A push-in fitting needs a part that grips plastic tube of 3.9 to 4.1 mm against 63 N, tightens as the tube is pulled, and lets go when pushed in 1 mm with 30 N at most. It slides in a greased steel sleeve: from the mouth inward the bore is 6.5 mm for 5.4 mm, steps square to 7.15 mm, widens at 20° a side to 8.25 mm at 6.9 mm, and ends at a flat ring at 7.8 mm. Outside, it carries a separate push flange 1.3 mm thick, which stands 1 mm off the mouth when the part is drawn out and has a 5.6 mm bore that widens to 5.9 mm over its outer 0.3 mm; 50,000 are made a year, on lathes and a three-axis mill, for wet plant with chlorinated cleaners.

Gripping and springing in one piece calls for long thin fingers in strong bar: 316 cold-drawn to 690 MPa yield. The part is turned, then four saw cuts straight across make eight fingers with 0.6 mm slots.

Two rows of teeth stand 3.8 mm across, so they touch even the smallest tube; their 30° backs let it slide in. The largest opens each finger 0.15 mm. The fingers are 7 mm long from root to teeth, and 0.35 to 0.41 mm thick where they spring. A flat strip of that length would see 3 × 193,000 × 0.4 × 0.15 / (2 × 7²) = 350 MPa; for the curved finger I estimate 490 MPa.

The 7.7 mm heads have 20° flanks to match the cone and square catches that land on the step. The shank is 6.4 mm at the mouth and tapers to 6.1 mm at the heads, which gives the fingers room to open. The flange rests on a shoulder, and the thin end of a collar is flared over it to 5.9 mm.

CAD program (CadQuery, mm):

```python
"""Collet, drawn out. Z runs outward along the axis, and the sleeve's mouth is at z = 17.2."""

from math import hypot, radians, sqrt, tan
import cadquery as cq

TUBE_D = 4
BARREL_D = 10
EDGE = 0.1
SOCKET_D = TUBE_D + 0.15
MOUTH_Z = 17.2
CONE_ANGLE = 20
STROKE = 1
SHANK_D = 6.4
FINGERS = 8
SLOT = 0.6
WAIST_D, TAPER_Z = 6.1, 16.5  # the fingers taper, and so have room to open in the guide
RELIEF_D, ROOT_D, FINGER_FILLET = 5.5, 5.6, 0.2  # thins the fingers to springs
HEAD_D, CATCH_D, CATCH_Z, NOSE_Z = 7.7, 7.5, 11.3, 10.5
TOOTH_D, GULLET_D, TOOTH_ANGLE, TEETH_Z = 3.8, 4.25, 30, (10.6, 11.5)
ENTRY_D, ENTRY_Z = SOCKET_D, 17.9  # guides the tube
COLLAR_D, FUNNEL_D, FLARE_LENGTH, FLARE_D = 5.56, 5.1, 0.35, 5.9  # flared over the release ring
FLANGE_T = 1.3


def run(large_d, small_d, angle):
    """Length of a cone between two diameters, at an angle to the axis."""
    return (large_d - small_d) / 2 / tan(radians(angle))


HEAD_Z = CATCH_Z - run(HEAD_D, CATCH_D, CONE_ANGLE)
GULLET_Z = TEETH_Z[0] + run(GULLET_D, TOOTH_D, TOOTH_ANGLE)
RELIEF_Z = TEETH_Z[1] + run(RELIEF_D, TOOTH_D, TOOTH_ANGLE)
FLANGE_Z = MOUTH_Z + STROKE
SLOT_Z = FLANGE_Z - EDGE
LENGTH = FLANGE_Z + FLANGE_T
FLARE_Z = LENGTH - FLARE_LENGTH
FUNNEL_Z = FLARE_Z - run(FUNNEL_D, ENTRY_D, 45)
FLARE_BORE_D = sqrt(FLARE_D**2 - COLLAR_D**2 + FUNNEL_D**2)  # the flared end holds the same metal as the straight collar


def section(*corners):
    """Half of a round piece's section, from (diameter, z) corners."""
    return cq.Workplane("XZ").polyline([(d / 2, z) for d, z in corners]).close()


def circle(body, d, z):
    """The round edge of that diameter at that place."""
    edges = body.edges("%CIRCLE").vals()
    return min(edges, key=lambda e: hypot(e.radius() - d / 2, e.arcCenter().z - z))


flared = True

end_d, end_bore_d = (FLARE_D, FLARE_BORE_D) if flared else (COLLAR_D, FUNNEL_D)

# head with its square catch, shank and collar
collet = section(
    (0, NOSE_Z), (HEAD_D, NOSE_Z), (HEAD_D, HEAD_Z), (CATCH_D, CATCH_Z), (WAIST_D, CATCH_Z),
    (SHANK_D, TAPER_Z), (SHANK_D, FLANGE_Z), (COLLAR_D, FLANGE_Z), (COLLAR_D, FLARE_Z), (end_d, LENGTH),
    (0, LENGTH),
).revolve(360, (0, 0, 0), (0, 1, 0))

# two teeth, sloped toward the mouth; relief, entry and funnel
bore = section(
    (0, NOSE_Z), (GULLET_D, NOSE_Z), (GULLET_D, TEETH_Z[0]), (TOOTH_D, TEETH_Z[0]), (GULLET_D, GULLET_Z),
    (GULLET_D, TEETH_Z[1]), (TOOTH_D, TEETH_Z[1]), (RELIEF_D, RELIEF_Z), (ROOT_D, ENTRY_Z),
    (ENTRY_D, ENTRY_Z), (ENTRY_D, FUNNEL_Z), (FUNNEL_D, FLARE_Z), (end_bore_d, LENGTH), (0, LENGTH),
).revolve(360, (0, 0, 0), (0, 1, 0))
collet = collet.cut(bore)

collet = collet.newObject(
    [circle(collet, HEAD_D, NOSE_Z), circle(collet, SHANK_D, FLANGE_Z)]
).chamfer(EDGE)
collet = collet.newObject(
    [circle(collet, WAIST_D, CATCH_Z), circle(collet, ROOT_D, ENTRY_Z)]
).fillet(FINGER_FILLET)

slot = cq.Workplane("XY", origin=(0, 0, NOSE_Z)).box(
    BARREL_D, SLOT, SLOT_Z - NOSE_Z, centered=(True, True, False)
)
for i in range(FINGERS // 2):
    collet = collet.cut(slot.rotate((0, 0, 0), (0, 0, 1), i * 360 / FINGERS))

result = collet
```
